This door closes a tool cabinet's bay. It hangs on two rollers, swings up level, then slides in on them under a drawer.

All sizes are from the middle of its lower edge and its outer face, with the door shut.
- Bay: 542 mm wide; sill 2 below the edge, drawer 392 above it.
- Rollers: 8 mm diameter, axis 366 up and 22 behind the face, from 259.6 to 271.6 each side of centre. The raised door rests on them.
- Stops: 18 behind the face, reaching in to 253 from centre, up to 17 above the edge.
- Guides: 3 mm thick, one on each side of the door, each on two 4 mm fixings, 293 and 358 up and 9 behind the face.
- Lock: 19 mm barrel, 16 across upright flats, 20 up.
- Pull: cut-out 88 by 22, corners 3, centred 52 up.

A separate stiffener backs lock and pull. Hands lift the door daily, in damp garages. Volume: 10,000 a year.

The roller axis is 22 mm behind the face and the roller's radius is 4, so the door must be 18 mm deep for its back to lie on the rollers. That makes it a shallow pan: one blank of 0.6 mm DC01, folded on all four edges and powder coated.

The sides turn inward again by 13 mm. These returns are the running tracks, with about 7 mm of each lying on its roller, and they also meet the stops when the door is shut. The top edge needs only a single fold. On the bottom edge that would leave a bare 0.6 mm cut edge 18 mm behind the face, just where the fingers curl to lift the door. So the bottom fold has a 6 mm hem, pressed flat inside the pan, and the fingers meet a rounded edge 1.2 mm thick. The depth stays 18 mm. The hem ends 1.5 mm short of the returns. Beyond it about 12 mm of the edge stays single at each end, but there the returns lie 0.6 mm above the fold, and fingers can't curl round it.

At 535 mm wide, with a 3 mm guide on each side, the door leaves 0.5 mm of play to each post. It is 378 mm high, 12 mm past the roller axis.

Thin sheet suits a door lifted by hand: about 0.243 m² at 4.7 kg/m² is 1.14 kg. The separate stiffener takes the pull, so the face needn't be thicker.

Guide holes are 4.3 mm, to take 4 mm rivets after coating.

The part in OpenSCAD (millimetres):

```openscad
// Door. A pan, drawn lying face up: Y runs up the shut door, and Z out of its face. The returns of its sides run on the rollers.

$fn = 96;

THIN = 0.6;
DOOR_W = 535;
DOOR_H = 378;
DOOR_T = 18;
DOOR_RETURN = 13;
HEM = 6;  // folded edge, where fingers lift the door
DOOR_LOCK = 20;
DOOR_PULL = 52;
GLIDE_L = 100;
GLIDE_HOLES = [for (y = [20, GLIDE_L - 15]) [DOOR_H - y, -DOOR_T / 2]];
RIVET_HOLE = 4.3;  // takes a 4 mm rivet once it is coated
POCKET_L = 88;
POCKET_W = 22;
POCKET_R = 3;
LOCK_D = 19;
LOCK_FLATS = 16;

x = DOOR_W / 2;
bend = 2 * THIN;
hem_w = DOOR_W - 2 * DOOR_RETURN - 3;
hem_r = 0.9 * THIN;
eps = 0.01;

// Box centred on x, with its low sides at y and z.
module block(width, height, depth, y, z) {
    translate([-width / 2, y, z])
        cube([width, height, depth]);
}

// Rod along x, centred on it.
module rod(width, r, y, z) {
    translate([-width / 2, y, z])
        rotate([0, 90, 0])
            cylinder(r = r, h = width);
}

// Bar along y, with its four long edges rounded about the axes of the bends.
module side_bar(r, y, height) {
    hull()
        for (side = [-1, 1], z = [-bend, bend - DOOR_T])
            translate([side * (x - bend), y + height, z])
                rotate([90, 0, 0])
                    cylinder(r = r, h = height);
}

// Bar along x, with its two upper edges rounded about the axes of the bends.
module end_bar(r, width, z) {
    hull() {
        for (y = [bend, DOOR_H - bend])
            rod(width, r, y, -bend);
        block(width, DOOR_H - 2 * (bend - r), 1, bend - r, z);
    }
}

// front and sides, with the returns
module sides() {
    difference() {
        side_bar(bend, bend, DOOR_H - 2 * bend);
        side_bar(bend - THIN, 0, DOOR_H);
        block(DOOR_W - 2 * DOOR_RETURN, DOOR_H, DOOR_T / 2 + eps, 0, -DOOR_T - eps);
    }
}

// hem of the bottom, pressed flat and drawn solid
module hem() {
    hull() {
        for (y = [hem_r, 2 * THIN - hem_r])
            rod(hem_w, hem_r, y, hem_r - DOOR_T);
        block(hem_w, 2 * THIN, HEM / 2, 0, HEM / 2 - DOOR_T);
    }
}

// front, top and bottom
module ends() {
    difference() {
        end_bar(bend, DOOR_W - 2 * bend, -DOOR_T);
        end_bar(bend - THIN, DOOR_W - 2 * bend + 2 * eps, -DOOR_T - eps);
        // a notch at each end of the hem frees its fold
        block(hem_w + 2, 2 * THIN + eps, 2 * THIN + eps, -eps, -DOOR_T - eps);
    }
    hem();
}

module rivet_holes() {
    for (p = GLIDE_HOLES)
        rod(DOOR_W + 2 * eps, RIVET_HOLE / 2, p[0], p[1]);
}

// The cam lock's standard double-D hole.
module lock_hole(play = 0.15) {
    translate([0, DOOR_LOCK, -THIN - eps])
        linear_extrude(THIN + 2 * eps)
            intersection() {
                circle(r = LOCK_D / 2 + play);
                square([LOCK_FLATS + 2 * play, 2 * LOCK_D], center = true);
            }
}

module pocket() {
    translate([0, DOOR_PULL, -THIN - eps])
        linear_extrude(THIN + 2 * eps)
            offset(r = POCKET_R)
                square([POCKET_L - 2 * POCKET_R, POCKET_W - 2 * POCKET_R], center = true);
}

difference() {
    union() {
        sides();
        ends();
    }
    rivet_holes();
    lock_hole();
    pocket();
}
```
